A corrugated conduit, 36 mm outside, carries the wrist cables along a robot's forearm. Three identical holders keep it in line, which makes 600 a year.

Each stands on a flat seat and is held by one M4 screw. One seat is itself tapped; the other two are a 1.5 mm sheet panel with a 4.5 mm hole, over a tapped hole in the casting. From the middle of the hole in the seat, the conduit's axis runs 34 mm to one side and 35.5 mm above the seat. The conduit goes on late in assembly, with its cables already inside, so the holder must pass over it from the side without threading. A fitter should be able to free the conduit with one screw.

When the arm accelerates, the conduit tugs at each holder with up to 10 N in any direction across its length. Its ribs must not be cut or crushed. The place is exposed to dust and weld spatter.

One screw and a side entry point to an open hook, bent from a single strip. A foot carries the 4.5 mm hole. An upright rises beside the conduit, a bridge crosses it, and a short leg comes down on the far side to 8 mm below the conduit's axis. That is past the widest point, so the conduit can't roll out sideways. The side toward the seat stays open, and the hook goes over a conduit that is already in place.

By itself, the open hook holds nothing against a tug toward the seat, and the conduit could drop 17.5 mm to the seat's level. So the upright has a slot, 6 mm across the strip and 3 mm high, centred 22 mm above the seat. A 4.6 mm stainless steel cable tie, plastic-coated, runs through the slot, under the conduit and round the outside of the hook, drawn snug but not tight. Weld spatter can melt through a nylon tie, and bare steel could cut the ribs. With the screw out, conduit and hook come away together. At the slot's lower edge, where 10 mm of the strip's width is left, 10 N gives about 64 MPa.

The legs stand 36 mm apart, so they touch the ribs without squeezing them. The strip is 16 mm wide, which spreads the hold over more than one rib.

In 1.5 mm DC01, 10 N in the worst direction acts 46 mm from the edge of the screw head and gives about 77 MPa there, well inside what soft steel takes. All three bends have a 4 mm inner radius. The blank is cut by laser, tumbled to take off sharp edges, bent on a brake and powder coated.

The model, in CadQuery:

```python
"""Conduit clamp."""

import cadquery as cq

CLEAR = {3: 3.4, 4: 4.5, 5: 5.5, 6: 6.6, 8: 9, 10: 11, 12: 13.5, 16: 17.5}
POCKET_Y = 115
CONDUIT_D = 36
CONDUIT_Y = 78
CLAMP_W = 16
CLAMP_T = 1.5
TIE_SLOT, TIE_Z = (6, 3, 0.5), 22       # width, height and corner radius of the cable tie's slot; its middle above the seat

CLAMP_Y = POCKET_Y - CLAMP_T
BEND_R = 4                              # inside radius of the bends

# faces of the strip around the conduit
LEFT = 16
RIGHT = LEFT + CONDUIT_D
CROWN = CLAMP_Y - CONDUIT_Y + CONDUIT_D / 2
END = CLAMP_Y - CONDUIT_Y - 8

INSIDE = [(LEFT - CLAMP_T, CLAMP_T), (LEFT, CROWN), (RIGHT, CROWN)]
OUTSIDE = [(LEFT, 0), (LEFT - CLAMP_T, CROWN + CLAMP_T), (RIGHT + CLAMP_T, CROWN + CLAMP_T)]


def round_corners(body, corners, radius):
    edges = [body.edges(cq.selectors.NearestToPointSelector((x, 0, z))).val() for x, z in corners]
    return body.newObject(edges).fillet(radius)


clamp = (
    cq.Workplane("XZ")
    .polyline([
        (-8, 0), OUTSIDE[0], INSIDE[1], INSIDE[2], (RIGHT, END),
        (RIGHT + CLAMP_T, END), OUTSIDE[2], OUTSIDE[1], INSIDE[0], (-8, CLAMP_T),
    ])
    .close()
    .extrude(CLAMP_W / 2, both=True)
)
# the inside first, so that the thin wall is never cut through at a corner
clamp = round_corners(clamp, INSIDE, BEND_R)
clamp = round_corners(clamp, OUTSIDE, BEND_R + CLAMP_T)

screw_hole = cq.Workplane("XY").circle(CLEAR[4] / 2).extrude(CLAMP_T)

# the tie holds the conduit on the open side
tie_slot = (
    cq.Workplane("YZ", origin=(LEFT - CLAMP_T, 0, TIE_Z))
    .rect(TIE_SLOT[0], TIE_SLOT[1])
    .extrude(CLAMP_T)
    .edges("|X")
    .fillet(TIE_SLOT[2])
)

result = clamp.cut(screw_hole).cut(tie_slot)
```
